- Ends a drone's arm: carries the motor and houses its drive.
- Datum: motor axis, at the height of the arm tube's axis; x outward.
- Arm tube: 40 mm outside, 38 mm inside, ends at x = −155. M3 screws come through its top, 10 and 26 mm from that end.
- Motor seat: plate 82 mm across, 3 mm thick, top at z = 33. M3 screws on a 35 mm radius, at 50, 115, 245 and 310° from x.
- Drive: 44 × 28 × 11 mm, centred on x = −41, hangs 7 mm below the plate on its heat-sink block, 14 × 26 mm, centred on x = −27. Three motor leads pass the plate at (−22, 20.5).
- Underneath, a hatch from x = −68 to 43, where it wraps up the nose to z = 7, and up to 58 mm wide, gives access; screws at (−11, ±23.5) and (35, 0).
- Load: 82 N upward, 2.9 N m about the motor's axis.
- Rain, downwash. 300 a year.

A round motor bay has to flow into a 40 mm tube, with the drive between them and a hatch below. In metal that is a housing, an adapter and a cover frame; printed in PA12 it is one shell, 2 mm thick and 98 mm wide at the motor.

The critical place is the joint with the tube. A spigot of 37.6 mm and 2.5 mm wall goes 36 mm into it, with 0.2 mm all round for adhesive. There 82 N × 155 mm = 12.7 N m gives 12,700 / 2,270 = 5.6 MPa, a small part of nylon's strength. Two threaded inserts under the tube's screw holes clock the pod and hold it should the bond fail.

The motor plate lies in a recess, on a ledge with four bosses for inserts, so the metal plate spreads the motor's load. The ledge is cut away for drive and motor leads.

Smaller bosses take the hatch's tapping screws. A 7 mm hole at x = −142 drains the pod where its floor is lowest, just before the spigot. Further out, at x = −98, the floor is 7 mm higher: with the arm level, water would run past a hole there and over the spigot into the tube. Bending at x = −142 is 82 N × 142 mm = 11.6 N m, or 5.4 MPa; three times that at the hole's edge is 16 MPa, a third of nylon's strength.

The model, in CadQuery:

```python
"""Pod."""

import math
import cadquery as cq

TUBE_D, TUBE_WALL, POD_START, POD_SPIGOT = 40, 1, -155, 36
POD_SCREW_XS = (-10, -26)
POD_R, POD_TOP, POD_FLOOR, POD_WALL = 49, 33, -9, 2
POD = [
    (POD_START, 20, -20, 20, 2, 2, 0),
    (-130, 20.5, -20, 20.5, 2, 2.1, 0.5),
    (-100, 23, -20, 22.5, 2.1, 2.3, 4),
    (-72, 29.5, -23, 28, 2.6, 2.2, 13),
    (-46, 38.5, -29, 33.5, 3.4, 1.8, 22),
    (-22, 46, -34, 35, 4, 1.6, 26),
]
POD_BOWL = (-36, 35, 4, 1.5, 27)  # the round end under the motor
POD_RAMP = (-144, -74)
SEAT_D, SEAT_T, SEAT_SCREW_R = 82, 3, 35
HATCH, HATCH_RISE = [(-68, 17), (-14, 29), (4, 28), (26, 17), (50, 17)], 7  # it wraps up the nose to this height
HATCH_SCREWS, NOSE_SCREW = [(-11, 23.5), (-11, -23.5)], (35, 0, 1)
POD_DRAIN_X = -142  # where the floor is lowest, just before the spigot
ESC_PAD = (14, 26, 7)
ESC_SCREWS = (-27, 9)
PHASE_HOLE = (-22, 20.5, 11)


def polar(radius, degrees):
    return radius * math.cos(math.radians(degrees)), radius * math.sin(math.radians(degrees))


def both_sides(half):
    """A closed outline from its half at +Y."""
    return [*half, *((x, -y) for x, y in reversed(half))]


def rounded(points, radii):
    """A polygon with a radius for each corner."""
    corners = [cq.Vector(x, y, 0) for x, y in points]
    face = cq.Face.makeFromWires(cq.Wire.makePolygon(corners, close=True))
    for corner, r in zip(corners, radii):
        vertex = min(face.Vertices(), key=lambda v: (v.Center() - corner).Length)
        face = face.fillet2D(r, [vertex])
    return face.outerWire()


def even(rows, count):
    """Rows at even steps, on curves that pass through the given ones and never overshoot them."""
    steps = [math.hypot(b[0] - a[0], max(abs(v - u) for u, v in zip(a[1:], b[1:]))) for a, b in zip(rows, rows[1:])]
    rates = [[(v - u) / h for u, v in zip(a, b)] for a, b, h in zip(rows, rows[1:], steps)]
    slopes = [rates[0], *([2 * p * q / (p + q) if p * q > 0 else 0 for p, q in zip(a, b)] for a, b in zip(rates, rates[1:])), rates[-1]]
    out = []
    for i in range(count):
        s, k = i * sum(steps) / (count - 1), 0
        while k < len(steps) - 1 and s > steps[k]:
            s, k = s - steps[k], k + 1
        t, h = s / steps[k], steps[k]
        out.append([(1 + 2 * t) * (1 - t) ** 2 * a + t * (1 - t) ** 2 * h * p + t * t * (3 - 2 * t) * b + t * t * (t - 1) * h * q
                    for a, b, p, q in zip(rows[k], rows[k + 1], slopes[k], slopes[k + 1])])
    return out


POD_ROWS = [(POD_START + x, 0) for x in POD_SCREW_XS]


def pod_section(x, half, z0, z1, above, below, mid):
    """The outline across the arm; a fullness of 2 is an ellipse, 5 is nearly square."""
    edges = []
    for high, power in ((z1 - mid, above), (z0 - mid, below)):
        turns = [k * math.pi / 400 for k in range(401)]
        fine = [cq.Vector(x, half * math.copysign(abs(math.cos(t)) ** (2 / power), math.cos(t)), mid + high * round(math.sin(t), 12) ** (2 / power)) for t in turns]
        run = [0]
        for a, b in zip(fine, fine[1:]):
            run.append(run[-1] + (b - a).Length)
        points = [fine[0]]
        for k in range(1, 12):
            s = run[-1] * k / 12
            i = sum(r <= s for r in run) - 1
            points.append(fine[i] + (fine[i + 1] - fine[i]) * ((s - run[i]) / (run[i + 1] - run[i])))
        points.append(fine[-1])
        ways = [cq.Vector(0, 0, sign * high).normalized() * (run[-1] / 12) for sign in (1, -1)]
        edges.append(cq.Edge.makeSpline(points, tangents=ways, parameters=list(range(13)), scale=False))
    return cq.Wire.assembleEdges(edges)


def pod_body(wall=0):
    z0, z1, above, below, mid = POD_BOWL
    rows = [(x, half - wall, low + wall, high - wall, *rest) for x, half, low, high, *rest in POD]
    for angle in (0, 20, 40, 56, 68, 77, 84):
        x, half = polar(POD_R - wall, 90 - angle)
        low, high = ((1 - math.sin(math.radians(angle)) ** n) ** (1 / n) for n in (below, above))
        rows.append((x, half, mid + (z0 + wall - mid) * low, mid + (z1 - wall - mid) * high, 2 + (above - 2) * half / POD_R, 2 + (below - 2) * half / POD_R, mid))
    floor = POD_FLOOR + wall
    low = -TUBE_D / 2 - 1 + wall
    side = [(POD_START - 1, low), (POD_RAMP[0], low), (POD_RAMP[1], floor), (60, floor), (60, POD_TOP - wall), (POD_START - 1, POD_TOP - wall)]
    profile = (
        cq.Workplane("XZ", origin=(0, 60, 0))
        .polyline(side)
        .close()
        .extrude(120)
        .edges(cq.selectors.NearestToPointSelector((POD_RAMP[1], 0, floor)))
        .fillet(60)
    )
    loft = cq.Solid.makeLoft([pod_section(*row) for row in even(rows, 24)])
    return cq.Workplane(obj=loft).intersect(profile)


def hatch_outline(grow):
    outline = rounded(both_sides(HATCH)[::-1], [4, 40, 30, 10, 1, 1, 10, 30, 40, 4])
    return cq.Workplane("XY").newObject([outline]).toPending().offset2D(grow)


def level(z):
    return cq.Workplane("XY", origin=(0, 0, z))


SEAT_SCREWS = [polar(SEAT_SCREW_R, a) for a in (50, 115, 245, 310)]

seat, plug, ledge = POD_TOP - SEAT_T, TUBE_D / 2 - TUBE_WALL - 0.2, POD_FLOOR + POD_WALL

# ledge and bosses for the motor seat and the hatch
lining = (
    level(POD_TOP - 1).circle(POD_R).extrude(-(SEAT_T + 2))
    .union(level(seat).pushPoints(SEAT_SCREWS).circle(4.5).extrude(-8))
    .union(level(HATCH_RISE + 1).center(NOSE_SCREW[0] - 3, 0).box(20, 6, 6, centered=(False, True, False)))
    .union(level(ledge + 0.4).pushPoints([(x, y * 1.3) for x, y in HATCH_SCREWS]).box(8, 14, 5, centered=(True, True, False)))
    .intersect(pod_body(POD_WALL / 2))
)

tip = POD_START - POD_SPIGOT
spigot = (
    cq.Workplane("XZ")
    .polyline([(tip, plug - 2.5), (tip, plug - 0.8), (tip + 2, plug), (POD_START + 8, plug), (POD_START + 8, plug - 1.2), (POD_START, plug - 2.5)])
    .close()
    .revolve(360, (0, 0, 0), (1, 0, 0))
)

pod = (
    pod_body()
    .cut(pod_body(POD_WALL))
    .cut(hatch_outline(0.3).extrude(-30).translate((0, 0, HATCH_RISE + 0.3)))
    .union(lining)
    .union(spigot)
    .union(level(plug - 1).pushPoints(POD_ROWS).circle(4).extrude(-4.5))
    .cut(level(0).pushPoints(POD_ROWS).circle(2).extrude(plug + 1))
)

pod = (
    pod.cut(level(seat).circle(SEAT_D / 2 + 0.2).extrude(10))
    .cut(level(seat).circle(SEAT_SCREW_R - 4.6).extrude(-8))
    .cut(level(seat).center(ESC_SCREWS[0], 0).rect(ESC_PAD[0] + 2, ESC_PAD[1] + 2).extrude(-8))
    .cut(level(seat).center(*PHASE_HOLE[:2]).circle(PHASE_HOLE[2] / 2 + 1.2).extrude(-8))
    .cut(level(seat).pushPoints(SEAT_SCREWS).circle(2).extrude(-8))
)

nose = NOSE_SCREW[2] + POD_WALL
pod = (
    pod.union(level(ledge).pushPoints(HATCH_SCREWS).circle(3.2).extrude(8))
    .union(level(nose).center(*NOSE_SCREW[:2]).circle(3.2).extrude(8))
    .cut(level(ledge).pushPoints(HATCH_SCREWS).circle(0.85).extrude(6.5))
    .cut(level(nose).center(*NOSE_SCREW[:2]).circle(0.85).extrude(6.5))
    .cut(level(-TUBE_D / 2 - 7).center(POD_DRAIN_X, 0).circle(3.5).extrude(14))
)

result = pod
```
